A ball screw drives a measuring machine's gantry with up to 2,160 N either way; this part holds its fixed bearings and its motor. The axis lies 32 mm over flat granite. Along it, from the end of the bearings nearest the nut, come two bearings of 32 mm outside diameter (0 to 18 mm), a retaining ring threaded M36 × 1.5 (18 to 30) and a 34 mm coupling (38 to 74), whose clamp screws at 44 and 68 are turned from above. The motor flange at 92 is 60 mm square, with a 50 mm pilot and four M5 screws on a 70 mm circle. The screw is 20 mm thick. M6 inserts in the granite sit at 19 and 69, 38.5 mm either side of the axis. The gantry passes over: above the axis it leaves 70 mm of width and 35 mm of height, and beside that even bolt heads must stay 7 mm below the axis. Sixty a year.

The passing gantry sets the outline: a narrow body 64 mm square, on a foot 90 mm wide and only 18 mm high. An M6 cap head on the foot ends 32 − 18 − 6 = 8 mm below the axis.

Bearings, ring and motor must share one axis. The bores therefore only grow toward the motor, 27, 32, 36 and 50 mm, and are milled from that end in one set-up in a 6061 block. The 50 mm bore also gives the coupling its room and leaves 7 mm of wall.

A 4 mm shoulder at the nut end takes the thrust toward the nut: 2,160 N on the ring between 27 and 32 mm, 232 mm², is 9 MPa. The screw passes through it with 3.5 mm to spare all round. Two 14 mm holes in the top let a key reach the clamp screws.

The thrust tilts the seat with 2,160 × 32 = 69 N·m. Over bolt rows 50 mm apart that is at most 690 N a bolt.

CAD program (CadQuery, mm):

```python
"""Y motor seat. Bearing bore, ring thread and motor pilot lie in line and open to one side.

X runs along the axis toward the motor, from the face at the nut end. The bearings start at x = 4, so every x is 4 more than in the brief.
Z points up from the axis; the granite is at z = -32.
"""

import cadquery as cq

CLEAR = {3: 3.4, 4: 4.5, 5: 5.5, 6: 6.6, 8: 9, 10: 11, 20: 22}
TAP_DEPTH = {3: 10, 4: 14, 5: 15, 6: 16, 8: 22, 10: 28}
LEAD_IN = 0.5
SEAT_FOOT = 18
SEAT_SHOULDER = 4
SEAT_BOLT_INSET = 23
RING_LENGTH = 12
LOCK_THREAD = 20

# AC servo motor 220 V 400 W, 17-bit encoder
servo_pilot, servo_circle, servo_bolt, servo_shaft_length = 50, 70, 5, 30
coupling_length, coupling_grip = 36, 12
# fixed bearings 7002
fixed_outside, fixed_width = 32, 9
ring_thread = 36
height = 32  # of the screw over the seats' face
width = 90  # of the seats
bolt = 6

bearings_end = SEAT_SHOULDER + 2 * fixed_width
ring_end = bearings_end + RING_LENGTH
length = bearings_end + LOCK_THREAD + coupling_length - coupling_grip + servo_shaft_length
bolt_lane = (height + width / 2) / 2

foot = cq.Workplane("XY", origin=(0, 0, -height)).box(length, width, SEAT_FOOT, centered=(False, True, False))
seat_body = cq.Workplane("XY").box(length, 2 * height, 2 * height, centered=(False, True, True)).union(foot)

# stepped bore, with lead-ins for the bearings and the motor pilot
bore = (
    cq.Workplane("XY")
    .polyline([
        (0, 0),
        (0, (fixed_outside - 5) / 2),
        (SEAT_SHOULDER, (fixed_outside - 5) / 2),
        (SEAT_SHOULDER, fixed_outside / 2),
        (bearings_end - LEAD_IN, fixed_outside / 2),
        (bearings_end, fixed_outside / 2 + LEAD_IN),
        (bearings_end, ring_thread / 2),
        (ring_end, ring_thread / 2),
        (ring_end, servo_pilot / 2),
        (length - LEAD_IN, servo_pilot / 2),
        (length, servo_pilot / 2 + LEAD_IN),
        (length, 0),
    ])
    .close()
    .revolve(360, (0, 0, 0), (1, 0, 0))
)

# the key reaches the coupling's screws
hubs = (
    cq.Workplane("XY", origin=(bearings_end + LOCK_THREAD + coupling_length / 2, 0, 0))
    .rarray(coupling_length - coupling_grip, 1, 2, 1)
    .circle(14 / 2)
    .extrude(height)
)

# four holes round the screw's axis, at 45 degrees
bolt_circle = (
    cq.Workplane("YZ", origin=(length, 0, 0))
    .polarArray(servo_circle / 2, 45, 360, 4)
    .circle(servo_bolt / 2)
    .extrude(-TAP_DEPTH[servo_bolt])
)

motor_seat_holes = (
    cq.Workplane("XY", origin=(length / 2, 0, -height))
    .rarray(length - 2 * SEAT_BOLT_INSET, 2 * bolt_lane, 2, 2)
    .circle(CLEAR[bolt] / 2)
    .extrude(SEAT_FOOT)
)

seat = seat_body.cut(bore).cut(hubs).cut(bolt_circle).cut(motor_seat_holes)

result = seat
```
